- Foot of a hydraulic toe jack. It carries cylinder, oil tank and hand pump, and links them with oil ways.
- Datum: ram axis at floor level, x towards the pump.
- Toe: 65 mm wide, x −46.2 to −87.2, top at 19, lowest point 1 mm off the floor. Toe and base enter a gap 22 mm high, 160 mm wide. The claw's heel bears on a face at x −31.5.
- Cylinder: M39×1, floor at height 14.5. Tank shell round it: 57 × 2.5 mm, foot at 23.
- Pump: M22×1 at x 68, floor at 13.5.
- Valves: suction, delivery and release, each a 6 mm ball behind an M8×1 screw; overload, an M6×1 seat behind an M10×1 screw.
- Loads: 49 kN on the ram, or 24.5 kN anywhere on the toe; oil to 67 MPa.
- Oily workshop floors; 3,000 a year.

The toe needs the full height of the gap, so the base forks round it. A 70 mm slot leaves 2.5 mm each side, and the legs run to x −88, past the toe's tip, against tipping.

Each leg is 35 × 19 mm. With the load at the middle of the tip they see 24.5 kN × 55.7 mm / 4,212 mm³ = 324 MPa. S355 yields at 345 MPa, so it would do for that load.

It wouldn't do with the load at a corner of the tip, 32.5 mm off centre. The near leg then takes 85 / 105 = 81% of it and sees 19.8 kN × 55.7 mm / 2,106 mm³ = 524 MPa, 52% over S355's yield, and in that steel would stay bent. The plate is therefore S690QL, which yields at 690 MPa, 32% above that stress. The section holds, though the slot's 6 mm corners will still yield locally. Welds on this plate, such as the shell's, need low-hydrogen wire and a preheat to about 100 °C, or it may crack beside them.

The blank is profile cut from 25 mm plate and faced down to 19 mm, leaving two bosses at full height for thread length. The top 2 mm of the larger one is turned to 51.7 mm and centres the shell.

Oil ways are straight drillings from the edges, none deeper than 14 diameters, met by short vertical holes. Two galleries are tapped for plugs. Slanted edges get spot faces, so that drills start square.

The part in FreeCAD (millimetres):

```python
"""Base."""

import FreeCAD as App
import Part
from FreeCAD import Vector
from math import cos, radians, sin, sqrt, tan

EDGE = 0.5  # usual chamfer
POINT = tan(radians(31))  # rise of a 118 degree drill point
PLATE_T, BASE_T, BASE_W, BASE_END_W = 25, 19, 140, 60  # S690QL plate, faced down to the toe's height round two bosses
BASE_TIP, BASE_KNEE, BASE_END = -88, -10, 85
BASE_R, BASE_END_R, BASE_EDGE = 8, 4, 1.5
FORK_W, FORK_R = 70, 6
PUMP_X, BOSS_D, BLEND = 68, 30, 4
SHELL_D, SHELL_T, SHELL_Z = 57, 2.5, BASE_T + BLEND  # the wall leaves oil over the suction hole at full stroke
REGISTER_D = SHELL_D - 2 * SHELL_T - 0.3  # centres the shell and backs its butt weld
FLOOR_Z, PUMP_FLOOR, PUMP_M, FINE = 14.5, 13.5, 22, 1  # under cylinder and barrel; the pitch of all fine threads
RUN_OUT, RUN_OUT_OVER = 2, 0.3  # groove behind an inside thread: width, over the major diameter
OIL_Z, GALLERY_Z, RELEASE_Z = 9, 7.5, 10
DELIVERY_X, OVERLOAD_X, RELEASE_X = 65, 48, 8
DELIVERY_Y, OVERLOAD_Y, RELEASE_Y = -35.5, 42.5, 59.5  # spot faces
SUCTION_Y, FEED_Y = 15, -3  # from the rear: the tank's gallery, and the one from pump to overload valve
PRESSURE_R, PRESSURE_ANGLE = 86.5, -15  # mouth of the gallery from delivery valve to cylinder
SPOT_D, PLUG_SPOT_D, GLAND_D, GLAND_L = 14, 11, 12, 4.5
VALVE_M, OVERLOAD_M, SEAT_M, PLUG_M, PLUG_PITCH = 8, 10, 6, 8, 1.25
GALLERY_D, WELL_D, TANK_R, FLOOR_R = 5.6, 2.5, 22.4, 14
CORE_D, OVERLOAD_CORE, OVERLOAD_DEPTH = VALVE_M - FINE, OVERLOAD_M - FINE, 34
CHECK_STEPS, CHECK_SEAT, CHECK_TAP = [(GLAND_D, GLAND_L), (CORE_D, 23)], 5, (VALVE_M, FINE, 16)
RELEASE_STEPS, RELEASE_SEAT = [(GLAND_D, 10), (CORE_D, 39.5)], 4.5
PLUG_STEPS, PLUG_TAP = [(6.8, 13)], (PLUG_M, PLUG_PITCH, 11)
UP = Vector(0, 0, 1)
OUTWARD = Vector(cos(radians(PRESSURE_ANGLE)), sin(radians(PRESSURE_ANGLE)), 0)
INLET, OUTLET = (OUTWARD.x * FLOOR_R, OUTWARD.y * FLOOR_R), (RELEASE_X, sqrt(FLOOR_R**2 - RELEASE_X**2))
DRAW, RETURN = (sqrt(TANK_R**2 - SUCTION_Y**2), SUCTION_Y), (RELEASE_X, sqrt(TANK_R**2 - RELEASE_X**2))
WELLS = [(DRAW, PLATE_T), (RETURN, PLATE_T), (INLET, FLOOR_Z), (OUTLET, FLOOR_Z), ((DELIVERY_X, 0), PUMP_FLOOR)]  # place, top; drilled down to the oil ways
SUCTION = App.Placement(Vector(BASE_END, SUCTION_Y, OIL_Z), App.Rotation(UP, Vector(1, 0, 0)))
DELIVERY = App.Placement(Vector(DELIVERY_X, DELIVERY_Y, OIL_Z), App.Rotation(UP, Vector(0, -1, 0)))
OVERLOAD = App.Placement(Vector(OVERLOAD_X, OVERLOAD_Y, OIL_Z), App.Rotation(UP, Vector(0, 1, 0)))
RELEASE = App.Placement(Vector(RELEASE_X, RELEASE_Y, RELEASE_Z), App.Rotation(UP, Vector(0, 1, 0)))
FEED = App.Placement(Vector(BASE_END, FEED_Y, GALLERY_Z), App.Rotation(UP, Vector(1, 0, 0)))
PRESSURE = App.Placement(OUTWARD * PRESSURE_R + Vector(0, 0, GALLERY_Z), App.Rotation(UP, OUTWARD))
PORTS = [  # mouth, spot face, drills (diameter, depth), taps (size, pitch, depth)
    (DELIVERY, SPOT_D, [*CHECK_STEPS, (CHECK_SEAT, SUCTION_Y - DELIVERY_Y)], [CHECK_TAP]),
    (OVERLOAD, SPOT_D, [(GLAND_D, GLAND_L), (OVERLOAD_CORE, OVERLOAD_DEPTH), (SEAT_M - FINE, OVERLOAD_Y - FEED_Y)], [(OVERLOAD_M, FINE, 15), (SEAT_M, FINE, 43)]),
    (RELEASE, SPOT_D, [*RELEASE_STEPS, (RELEASE_SEAT, RELEASE_Y - OUTLET[1])], [(VALVE_M, FINE, 25)]),
    (SUCTION, 0, [*CHECK_STEPS, (CHECK_SEAT, BASE_END - DRAW[0] - 1)], [CHECK_TAP]),
    (FEED, 0, [*PLUG_STEPS, (GALLERY_D, BASE_END - OVERLOAD_X + 1)], [PLUG_TAP]),
    (PRESSURE, PLUG_SPOT_D, [*PLUG_STEPS, (GALLERY_D, PRESSURE_R - FLOOR_R - 1)], [PLUG_TAP]),
]
RAIL_T = 3
FORK_END = -SHELL_D / 2 - RAIL_T
CYLINDER_D = 39
PUMP_TAP_Z = PUMP_FLOOR + 1.5 * FINE


def rod(d, z0, z1, x=0):
    return Part.makeCylinder(d / 2, z1 - z0, Vector(x, 0, z0))


def drill(d, depth):
    """A blind hole with its point, down from the origin."""
    profile = [(0, 0), (d / 2, 0), (d / 2, -depth), (0, -depth - d / 2 * POINT), (0, 0)]
    face = Part.Face(Part.makePolygon([Vector(x, 0, z) for x, z in profile]))
    return face.revolve(Vector(0, 0, 0), UP, 360)


def outline(corners, height):
    """A plate from (x, y, corner radius)."""
    points = [Vector(x, y, 0) for x, y, _ in corners]
    plate = Part.Face(Part.makePolygon(points + points[:1])).extrude(Vector(0, 0, height))
    for x, y, r in corners:
        middle = Vector(x, y, height / 2)
        edge = min(plate.Edges, key=lambda e: (e.CenterOfMass - middle).Length)
        plate = plate.makeFillet(r, [edge])
    return plate


def base_outline():
    side = [(FORK_END, FORK_W / 2, FORK_R), (BASE_TIP, FORK_W / 2, BASE_R), (BASE_TIP, BASE_W / 2, BASE_R), (BASE_KNEE, BASE_W / 2, 20), (BASE_END, BASE_END_W / 2, BASE_END_R)]
    return outline([(x, -y, r) for x, y, r in side] + side[::-1], BASE_T)


def top_face(shape):
    return max(shape.Faces, key=lambda f: f.CenterOfMass.z)


def blend(d):
    """The foot of a boss."""
    r, mid = d / 2, BLEND * (1 - sqrt(0.5))
    centre, toe = Vector(0, 0, 0), Vector(r + BLEND, 0, 0)
    neck, top = Vector(r, 0, BLEND), Vector(0, 0, BLEND)
    profile = Part.Wire([
        Part.LineSegment(centre, toe).toShape(),
        Part.Arc(toe, Vector(r + mid, 0, mid), neck).toShape(),
        Part.LineSegment(neck, top).toShape(),
        Part.LineSegment(top, centre).toShape(),
    ])
    return Part.Face(profile).revolve(centre, UP, 360)


base = base_outline()
base = base.makeFillet(BASE_EDGE, top_face(base).Edges)
over_top = top_face(base).extrude(Vector(0, 0, PLATE_T))
for x, d, top in ((0, SHELL_D, REGISTER_D), (PUMP_X, BOSS_D, BOSS_D)):
    base = base.fuse(blend(d).translated(Vector(x, 0, BASE_T)).common(over_top))
    base = base.fuse(rod(top, SHELL_Z, PLATE_T, x))
base = base.removeSplitter()

base = (
    base.cut(rod(CYLINDER_D, FLOOR_Z, PLATE_T))
    .cut(rod(CYLINDER_D + RUN_OUT_OVER, FLOOR_Z, FLOOR_Z + RUN_OUT))
    .cut(rod(PUMP_M, PUMP_TAP_Z, PLATE_T, PUMP_X))
    .cut(rod(PUMP_M - FINE, PUMP_FLOOR, PLATE_T, PUMP_X))
)

for (x, y), top in WELLS:
    base = base.cut(drill(WELL_D, top - OIL_Z).translated(Vector(x, y, top)))

for mouth, spot, drills, taps in PORTS:
    tools = [rod(spot, 0, BASE_T)] if spot else []
    tools += [rod(size, -depth, 0) for size, _, depth in taps]
    tools += [drill(d, depth) for d, depth in drills]
    for tool in tools:
        base = base.cut(tool.transformed(mouth.toMatrix()))

lead_in = Part.makeCone(GLAND_D / 2, GLAND_D / 2 + EDGE, EDGE, Vector(0, 0, -EDGE))
for mouth in (SUCTION, DELIVERY, OVERLOAD, RELEASE):  # lead-ins for the O-rings
    base = base.cut(lead_in.transformed(mouth.toMatrix()))

result = base.removeSplitter()
Part.show(result)
```
